One shelf in this children's cupboard is permanent: it ties the two uprights together a little above mid-height and stiffens the back. Yearly need: 2,000.

Datum: cupboard's middle, y back from the uprights' front edges. The uprights' inner faces are 464 mm apart. Each has 8.3 mm holes, 10 deep, for 8 × 30 mm dowels at y = 37 and 261, and projecting bolts at y = 77 and 221. The bolts' heads are caught by 15 mm cams, 13 mm high, centred 34 mm from the upright. All lie 9 mm above the shelf's underside. The back panel's front face is at y = 296, and two 3 × 20 mm screws come through it at x = ±96, also 9 mm above the shelf's underside. The closed door is 2.5 mm ahead of the uprights.

The shelf carries 10 kg of clothes with less than 2 mm of sag, and a child may lean on its front edge with 250 N. It must come apart again with hand tools.

An 18 mm MDF board suits both the joint and the load. The cam bores are 13.5 mm deep and leave 4.5 mm of board. They open on the underside, where clothes do not lie on them and a screwdriver reaches.

The shelf is 464 mm wide, to butt on both uprights, and 294 deep: from 2 mm behind the front edges to the back panel, which it supports.

With 10 kg spread out and E = 3,000 MPa it sags 0.3 mm. A further 250 N at mid-span brings the bending stress to 34,800 / 15,876 = 2.2 MPa, which is low for MDF.

Each end has two 8 mm dowel holes, 21 deep, for location and shear, and two 8 mm bolt holes that run in to the cams. The rear edge has two 2 mm pilots. The board is routed and lacquered first; the edge holes are bored afterwards, so they stay true to size.

The part in CadQuery (millimetres):

```python
"""Fixed shelf, drawn upside down: its underside is on z = 0 and faces up.

x = 0 is the cupboard's middle and y = 0 the uprights' front edges.
"""

import cadquery as cq

WIDTH = 500
BOARD = 18
INSIDE = WIDTH - 2 * BOARD
EASE = 1
BORE_PLAY = 0.3  # lets a fitting into a bore that primer and lacquer close by 0.24
GROOVE_FRONT = 296
BACK_PILOT = 2
BACK_PILOT_DEEP = 18
BACK_SCREW_X = 96
ROWS, CAM_ROWS = (37, 261), (77, 221)  # behind the uprights' front edges: dowels; cams
CAM_D = 15
CAM_DEEP = 13.5
CAM_EDGE = 34
CAM_BORE = CAM_D + BORE_PLAY
BOLT_BORE = 8
DOWEL_D = 8
DOWEL_EDGE = 21
SHELF_FRONT = 2
FIXED_D = GROOVE_FRONT - SHELF_FRONT
ENDS = (-1, 1)
SHELF_CAMS = [(s * (INSIDE / 2 - CAM_EDGE), y) for s in ENDS for y in CAM_ROWS]


def board(width, depth, thickness, radius, front=SHELF_FRONT):
    return (
        cq.Workplane("XY", origin=(0, front, -thickness))
        .box(width, depth, thickness, centered=(True, False, False))
        .faces("<Z or >Z")
        .edges()
        .fillet(radius)
    )


def bore(piece, places, d, deep, face=cq.Plane.XY()):
    """Flat-bottomed holes into a face of the piece that is being built."""
    return piece.cut(cq.Workplane(face).pushPoints(places).circle(d / 2).extrude(-deep))


shelf = board(INSIDE, FIXED_D, BOARD, EASE)
shelf = bore(shelf, SHELF_CAMS, CAM_BORE, CAM_DEEP)

for s in ENDS:
    end = cq.Plane(origin=(s * INSIDE / 2, 0, -BOARD / 2), xDir=(0, 1, 0), normal=(s, 0, 0))
    shelf = bore(shelf, [(y, 0) for y in ROWS], DOWEL_D, DOWEL_EDGE, end)
    shelf = bore(shelf, [(y, 0) for y in CAM_ROWS], BOLT_BORE, CAM_EDGE, end)

back = cq.Plane(origin=(0, GROOVE_FRONT, -BOARD / 2), xDir=(1, 0, 0), normal=(0, 1, 0))
shelf = bore(shelf, [(s * BACK_SCREW_X, 0) for s in ENDS], BACK_PILOT, BACK_PILOT_DEEP, back)

result = shelf
```
